We need a holder for pleated filter cloth in the side of a pool cleaner's basket. It must go in and out by hand, and dirt must not pass round it.

Datum: the outer face of the basket's wall, at the window's middle. The window is 108 mm wide and 164 mm high with 3 mm corner radii, in a wall 2.5 mm thick. A coarse net hangs inside, its wall 14 mm from the datum; its rim rests on the holder's top, 82 mm above the datum. The cloth is polyester, cut to 104 x 160 mm, pleated 11.7 mm deep, and will be glued in.

Water flows from inside to outside. When the cloth is clogged it pushes outward with 6 kPa. Chlorinated water. There are two in each machine, 60,000 a year.

The flow pushes outward, so the frame goes in from inside: a flange 4 mm wide bears on the wall, and the more the cloth clogs, the tighter it seals. The barbs only hold it when nothing flows. There are four, each 16 mm wide, and they catch about 0.6 mm behind the window's upper and lower edges.

The plug is 107.6 x 163.6 mm, 0.2 mm clear all round. Behind it a pocket with 1.8 mm walls holds the pleats; at 13.5 mm deep it stays 0.5 mm off the net's wall, and its top carries the net's rim.

One upright rib halves the width. It carries 52 mm of cloth over 160 mm: 6 kPa gives 1 N m, and with 12.3 mm of depth and about 2 mm of thickness that is some 20 MPa. A low bar crosses it at mid height.

It is moulded in ABS. Two slides in the mould, one above and one below, form the undersides of the barbs, so the flange is closed all round. Slots through the flange would let the core reach the barbs and save the slides, but dirt would pass round the frame: each slot would open, over 16 mm, on the gap round the plug, which is 0.2 mm, or 0.4 mm at the top when the frame sits on the window's lower edge.

CAD program (OpenSCAD, mm):

```openscad
// Short filter frame. z = 0 is the outer face of the basket's wall; +z looks outward and +y up.

$fn = 96;
eps = 0.01;

WALL = 2.5;  // thickness of the basket's wall
DRAFT = 0.6;
FILTER_H = 164;
FILTER_SHORT = 108;
FILTER_DEEP = 13.5;
FILTER_WALL = 1.8;
FILTER_FLANGE = 4;
FILTER_BARB = 16;
CLOTH = 1.2;
SIDES = [1, -1];

// A rounded oblong drawn from start to end along z, moved inward by inset and shrinking by the draft on its way.
module prism(half, high, r, start, end, draft = 0, inset = 0) {
    first = r - inset;
    last = first - abs(end - start) * tan(draft);
    hull()
        for (x = SIDES, y = SIDES)
            translate([x * (half - r), y * (high - r), min(start, end)])
                cylinder(h = abs(end - start),
                         r1 = start < end ? first : last,
                         r2 = start < end ? last : first);
}

module filter_room(width) {
    prism(width / 2 - 2, FILTER_H / 2 - 2, 1, -FILTER_DEEP - eps, eps, DRAFT, -eps * tan(DRAFT));
}

width = FILTER_SHORT;

// Number and pitch of the fields between a panel's ribs.
count = round(width / 50);
pitch = (width - 4) / count;

half = width / 2 - 0.2;
high = FILTER_H / 2 - 0.2;
seat = -WALL - FILTER_WALL;
barb = [
    [high - 1.6, 0], [high - 1.6, -eps], [high - eps, -eps], [high, 0],
    [high, 0.1], [high + 0.8, 0.1], [high + 0.8, 0.4],
    [high - 0.3, 2.2], [high - 1.5, 2.2]
];  // a slide forms its underside
rib = [[1.2, 0], [0.8, CLOTH - FILTER_DEEP], [-0.8, CLOTH - FILTER_DEEP], [-1.2, 0]];

union() {
    difference() {
        union() {
            prism(half, high, 3, -WALL - eps, 0);
            prism(half, high, 3, seat, -WALL, inset = -FILTER_FLANGE);
            prism(half, high, 3, seat + eps, -FILTER_DEEP, DRAFT, -eps * tan(DRAFT));
        }
        filter_room(width);
    }

    for (k = [1 : 1 : count - 1])
        translate([pitch * (k - count / 2), 0, 0])
            rotate([90, 0, 0])
                linear_extrude(height = 2 * (high - 1), center = true)
                    polygon(rib);
    translate([1 - half, -1.5, -FILTER_WALL])
        cube([2 * (half - 1), 3, FILTER_WALL]);

    for (s = SIDES, side = SIDES)
        translate([side * pitch * (count - 1) / 2 - FILTER_BARB / 2, 0, 0])
            rotate([90, 0, 90])
                linear_extrude(height = FILTER_BARB)
                    polygon([for (p = barb) [s * p[0], p[1]]]);
}
```
